Keep hall dust out of a robot joint. At the gap where its two halves turn against each other there is room for a seal; we need twelve a year.

Datum: the turning flange's flat rim, h = 0, which reaches 86 mm across. Opposite it, at h 2, is the housing's end face, a ring from 71 to 90 across. Inside the gap, screw heads stand on a 62 circle; they are 5.5 across and reach down to h 1. They belong to the housing and the flange passes under them.

The joint turns either way at up to 180°/s, all day, with many short moves. The bearing behind has its own grease seal, so only dust and lint must be stopped. Drag should be small, and neither of the two aluminium faces may be scored. The seal is fitted before the flange goes on.

Only dust has to be kept out, at a rubbing speed of about 0.12 m/s, so a lip seal would bring drag and a ground seat for nothing. A flat felt ring does it: it rubs softly, needs no oil and doesn't score aluminium.

The felt is 3 mm thick in a gap of 2 mm. Squeezed by a third, it follows small errors in both faces and still presses after it has worn a little.

It is 84 mm across outside, 1 mm inside the flange's rim all round, so no fibre shows. The bore is 72 mm: that clears the screw heads by 2.25 mm and keeps the whole ring on the housing's face. A 6 mm wide band is left to rub.

The ring is glued to the housing, so only its flange side slides. It is laser-cut from sheet, which needs no punch for twelve a year.

The model, in CadQuery:

```python
"""Large dust seal, drawn as it is before the flange squeezes it. The flange's rim, h = 0, is at z = 2 and the housing's face at z = 4, so the felt reaches 1 mm into the flange."""

import cadquery as cq

SOCKET_D = 88
GEAR = 70
HOUSING_Z = 4
FELT_T = 3


def ring(d, bore, z0, z1):
    return cq.Workplane("XY", origin=(0, 0, z0)).circle(d / 2).circle(bore / 2).extrude(z1 - z0)


felt = ring(SOCKET_D - 4, GEAR + 2, HOUSING_Z - FELT_T, HOUSING_Z)

result = felt
```
